This plate carries a take-out robot's runner arm: it joins a horizontal guide behind to a vertical one in front. y runs outward from the arm's centre line, z up from the lower horizontal rail.

- Guide blocks, M4 threads 26 mm square, 6 mm deep: behind at y −2 and 66, z 0 and 88; in front at y 6, z 44 and 223.
- Lift reducer, 70 mm across, through y 101, z 193; holder's M6 screws y 48, z 193±44, and y 117, z 193±43.
- Kick drive behind: M6, y ±26, z 138.
- M4: belt anchor y −34, z 163/183/203; chain bracket y 79/99, z 244; buffer y 68/78, z 30; cover y 66, z −5.
- M3 switches: y 70.5, z 55/65; underside y 27/37.
- Next carriage: y −39.
- Peaks: lift 700 N, kick 990 N. Oily air. 500 yearly.

Two guides at right angles share this plate, so flatness matters most. I mill it from 6061 tooling plate, whose faces are already flat, and tape it down so that no clamp bends it. It is then powder-coated, with the seats and threads masked.

The thickness is 12 mm. Screws for the rear blocks enter from the front and those for the front blocks from behind, with their heads sunk 5 mm. That leaves 7 mm under each head, and an M4×12 screw reaches 5 mm into the block's 6 mm of thread. The M6 threads get the full 12 mm, twice their diameter. The other arm's plate has four more M4 threads, at y 50, z 173 and 223, and at y 133, z 160 and 236, for a junction box that only it carries. They would hold nothing here, so this plate leaves them out.

The outline is 181 × 273 mm. Its inner edge is at y = −38, 1 mm short of the next carriage. Below, the plate is 110 mm wide from the centre line. It steps out to 143 mm only where the reducer passes through a 72 mm hole, and leaves 6 mm of metal outside that hole. The step's corners have 24 mm radii.

The part in build123d (millimetres):

```python
"""Runner plate. y is the brief's, but z is not: the lower horizontal rail lies at z = 467. The rear face is at x = -93, the front one at x = -81."""

import math
from build123d import *

PRODUCT, RUNNER = -1, 1
THREAD = {3: (0.5, 3.4, 5.5, 6.5, 2.5, 2), 4: (0.7, 4.5, 7, 8, 3, 2.5), 5: (0.8, 5.5, 8.5, 9.5, 4, 3), 6: (1, 6.6, 10, 11, 5, 4),
          8: (1.25, 9, 13, 14.5, 6, 5), 10: (1.5, 11, 16, 17.5, 8, 6), 12: (1.75, 13.5, 18, 20, 10, 8)}
GUIDE = {20: dict(w=20, h=17.5, pitch=60, screw=5, sink=8.5, bw=44, bl=77.5, bh=30, gap=4.6, span=36, holes=32, bscrew=5, deep=6),  # HGH20CA
         15: dict(w=15, h=12.5, pitch=60, screw=4, sink=5.3, bw=34, bl=57, bh=24, gap=4.5, span=26, holes=26, bscrew=4, deep=6),  # EG15
         12: dict(w=12, h=8, pitch=50, screw=3, sink=4.5, bw=27, bl=45, bh=13, gap=3, span=20, holes=20, bscrew=3, deep=3.5)}  # MGN12H; only every second hole is used and drawn
REDUCER = {"Traverse": dict(case=90, nose=68, circle=80, screw=6, out=22, key=6, collar=10, wheel=28, radial=2800),
           "Kick": dict(case=60, nose=40, circle=52, screw=5, out=14, key=5, collar=11, wheel=24, radial=500),
           "Lift": dict(case=70, nose=52, circle=62, screw=5, out=16, key=5, collar=11, wheel=24, radial=1700)}
CROSS_X = (-162, -117)
CROSS_Z = (451, 571)
CROSS_MID = sum(CROSS_Z) / 2
X_RAIL_Z = (CROSS_MID - 44, CROSS_MID + 44)
STOP_PIN_AT = (-106, 497)
PLATE_X = (CROSS_X[1] + GUIDE[15]["bh"], CROSS_X[1] + GUIDE[15]["bh"] + 12)
PLATE_Z, PLATE_IN, PLATE_STEP = (448, 721), -38, (574, 618)
PLATE_OUT = {PRODUCT: (96, 143), RUNNER: (110, 143)}
X_BLOCK_V, Y_BLOCK_Z = (-2, 66), (CROSS_MID, 690)
LIFT_V = 101
LIFT_Z = 660
LIFT_HOLE = REDUCER["Lift"]["case"] + 2
HEAD_SCREWS = [(v, LIFT_Z + way * z) for v, z in ((48, 44), (117, 43)) for way in (-1, 1)]
SHELF_Z = (597, 613)
SHELF_SCREWS = [(v, sum(SHELF_Z) / 2) for v in (-26, 26)]
BUMPER_V = {PRODUCT: 62, RUNNER: 99}
BUMPER_SCREWS = (21, 31)
SWITCH_HOLES = (4.5, 10)
X_SWITCH_AT, Y_SWITCH_AT = (66, 527), (-91, 32)
TAB_HOLES = (14, 14)
COVER_TAB_V = 66
STAGE_V = 6
JAW_SCREW = (-34, 20)
FIXED_JAW_Z = 650
CHAIN = {"Traverse": (56, 25, 83.5, 695, 40, 55), "Product kick": (64, 40, 149, -644, -588, -474), "Runner kick": (32, 20, 59, -375, -243, -208),
         "Product lift": (55, 30, 93, 1170, 699, 1060), "Runner lift": (40, 16, 57.5, 1247, 755, 1190)}
CHAIN_SCREW = 12
Y_CHAIN_V = {PRODUCT: 89, RUNNER: 65}
EAST, WEST, NORTH, SOUTH, UP, DOWN = (Vector(w) for w in ((1, 0, 0), (-1, 0, 0), (0, 1, 0), (0, -1, 0), (0, 0, 1), (0, 0, -1)))
CUT = Mode.SUBTRACT


def outline(corners):
    """A sketch through corners (u, v), or (u, v, radius) where the corner is rounded."""
    with BuildSketch() as sketch:
        Polygon(*[c[:2] for c in corners], align=None)
        for u, v, radius in (c for c in corners if len(c) > 2 and c[2]):
            fillet(sketch.vertices().sort_by_distance((u, v, 0))[0], radius)
    return sketch.sketch


def pad(axis, lo, hi, section, mode=Mode.ADD):
    """Extrudes a section from lo to hi along "x" (drawn in y, z), "y" (in x, z) or "z" (in x, y)."""
    lo, hi = sorted((lo, hi))
    plane = {"x": Plane.YZ.offset(lo), "y": Plane.XZ.offset(-hi), "z": Plane.XY.offset(lo)}[axis]
    extrude(plane * (outline(section) if isinstance(section, list) else section), hi - lo, dir=plane.z_dir, mode=mode)


def turned(profile):
    """A solid of revolution about z from (diameter, z) corners."""
    face = Face(Wire.make_polygon([(d / 2, 0, z) for d, z in profile]))
    return Solid.revolve(face, 360, Axis.Z)


def facing(point, way, across=None):
    """A place whose z axis points along way."""
    return Plane(point, x_dir=across, z_dir=way).location


def sink(spots, way, profile):
    """Cuts a hole of (diameter, depth) steps at each spot."""
    tool = turned([(0, 0), *profile, *([(0, profile[-1][1])] if profile[-1][0] else [])])
    add([tool.moved(facing(spot, way)) for spot in spots], mode=CUT)


def drilled(d, spots, way, depth):
    sink(spots, way, [(d, 0), (d, depth)])


def tapped(size, spots, way, depth, through=False):
    """A blind thread is drilled three pitches deeper, and ends in the drill's point."""
    pitch = THREAD[size][0]
    core, floor = round(size - pitch, 1), depth + 3 * pitch
    sink(spots, way, [(size, 0), (size, depth)] + ([] if through else [(core, depth), (core, floor), (0, floor + 0.3 * core)]))


def clearance(size, spots, way, depth, counterbore=0, countersunk=False):
    _, hole, _, wide, _, _ = THREAD[size]
    cone = 2.24 * size + 0.1
    mouth = [(wide, 0), (wide, counterbore), (hole, counterbore)] if counterbore else [(cone, 0), (hole, (cone - hole) / 2)] if countersunk else [(hole, 0)]
    sink(spots, way, [*mouth, (hole, depth)])


def square(u, v, pitch, across=None):
    return [(u + a * pitch / 2, v + b * (across or pitch) / 2) for a in (-1, 1) for b in (-1, 1)]


def at_x(x, spots):
    return [(x, u, v) for u, v in spots]


def at_z(z, spots):
    return [(u, v, z) for u, v in spots]


def chain_screws(name, end):
    """Where the two screws of a chain's end lie: (along the run, across it)."""
    width, _, _, bend, *ends = CHAIN[name]
    along = ends[end] + math.copysign(CHAIN_SCREW, bend - ends[end])
    return [(along, way * min(10, width / 2 - 8)) for way in (-1, 1)]


def handed(side):
    if side == PRODUCT:
        mirror(about=Plane.XZ, mode=Mode.REPLACE)


X_BLOCK_SCREWS = [p for v in X_BLOCK_V for z in X_RAIL_Z for p in square(v, z, GUIDE[15]["holes"])]
Y_BLOCK_SCREWS = [p for z in Y_BLOCK_Z for p in square(STAGE_V, z, GUIDE[15]["holes"])]
JAW_SCREWS = [(JAW_SCREW[0], way * JAW_SCREW[1]) for way in (-1, 0, 1)]
X_SWITCH_SCREWS = [(X_SWITCH_AT[0] + SWITCH_HOLES[0], X_SWITCH_AT[1] + way * SWITCH_HOLES[1] / 2) for way in (-1, 1)]
Y_SWITCH_SCREWS = [(Y_SWITCH_AT[0] + SWITCH_HOLES[0], Y_SWITCH_AT[1] + way * SWITCH_HOLES[1] / 2) for way in (-1, 1)]
POST_SCREWS = [(Y_CHAIN_V[PRODUCT] + v, z) for z, v in chain_screws("Product lift", 0)]
PLATE_T = PLATE_X[1] - PLATE_X[0]


def plate_corners(side, inner, grow=0):
    low, high = (v + grow for v in PLATE_OUT[side])
    z0, z1, r = PLATE_Z[0] - grow, PLATE_Z[1] + grow, 19 + grow
    return [(inner, z0, r * (inner < -50) or 3), (low, z0, r), (low, PLATE_STEP[0] - 0.4 * grow, 24 - grow), (high, PLATE_STEP[1] - 0.4 * grow, r + 5), (high, z1, r), (inner, z1, r * (inner < -50) or 3)]


side = RUNNER

back, front = PLATE_X
with BuildPart() as part:
    pad("x", back, front, [(v, z, min(r, 8)) if z == PLATE_Z[0] else (v, z, r) for v, z, r in plate_corners(side, PLATE_IN)])
    drilled(LIFT_HOLE, [(front, LIFT_V, LIFT_Z)], WEST, PLATE_T)
    clearance(4, at_x(front, X_BLOCK_SCREWS), WEST, PLATE_T, 5)
    clearance(4, at_x(back, Y_BLOCK_SCREWS), EAST, PLATE_T, 5)
    clearance(6, at_x(front, SHELF_SCREWS), WEST, PLATE_T, 6.5)
    clearance(4, [(back, v, FIXED_JAW_Z + z) for v, z in JAW_SCREWS], EAST, PLATE_T)
    tapped(6, at_x(front, HEAD_SCREWS), WEST, PLATE_T, through=True)
    tapped(4, at_x(front, POST_SCREWS + [(BUMPER_V[side] - v, STOP_PIN_AT[1]) for v in BUMPER_SCREWS]), WEST, PLATE_T, through=True)
    tapped(4, [(front, COVER_TAB_V, PLATE_Z[0] + TAB_HOLES[0])], WEST, PLATE_T, through=True)
    tapped(3, at_x(front, X_SWITCH_SCREWS), WEST, PLATE_T, through=True)
    tapped(3, at_z(PLATE_Z[0], Y_SWITCH_SCREWS), UP, 9)
    handed(side)

result = part.part
```
